Where a silo's manhole is too small for clamps, M12 anchors set in the roof hold down the cleaning rig's base frame. Each anchor passes upright through a hollow member, 60 mm square, whose underside stands 15 mm above the roof, and this part must carry the anchor's clamping force from the member's top to the roof. A caught cleaning head can pull 10 kN on one anchor. It sits outdoors; 160 a year are required.

Tightening an anchor straight onto the hollow member would press its walls in, and would also bend the member down across the 15 mm gap. A sleeve that stands on the roof avoids both.

It is therefore 75 mm long: 60 mm through the member and 15 mm below it. Sawn from 25 × 5 mm tube, it leaves a 15 mm bore, with 1.5 mm to spare all round an M12 anchor set by hand in concrete or steel.

Its 314 mm² section carries 10 kN at 32 MPa, but tightening loads it more than the pull does. An M12 wedge anchor is commonly tightened to 60 N m, which clamps with about 25 kN and puts 80 MPa on the sleeve. I choose 6061-T6 because it welds directly to the aluminium frame, yet beside the welds it yields at about 110 MPa. A 20 × 3 mm tube, with 160 mm², would take the pull at 62 MPa, but tightening would put 156 MPa on it and overstress it by some 40%. The 25 × 5 mm tube needs 25.25 mm holes in the member, which I ask of the member's designer. The fillet welds at the member's top and bottom walls also take the anchor's side loads. Square saw cuts are all that the ends need.

The part in CadQuery (millimetres):

```python
"""Anchor sleeve."""

import cadquery as cq

BASE_TUBE = 60
FOOT_H = 15
BASE_TOP = FOOT_H + BASE_TUBE
ANCHOR_TUBE = (25, 5)  # bears the 25 kN of a tightened M12 wedge anchor

d, wall = ANCHOR_TUBE

result = cq.Workplane("XY").circle(d / 2).circle(d / 2 - wall).extrude(BASE_TOP)
```
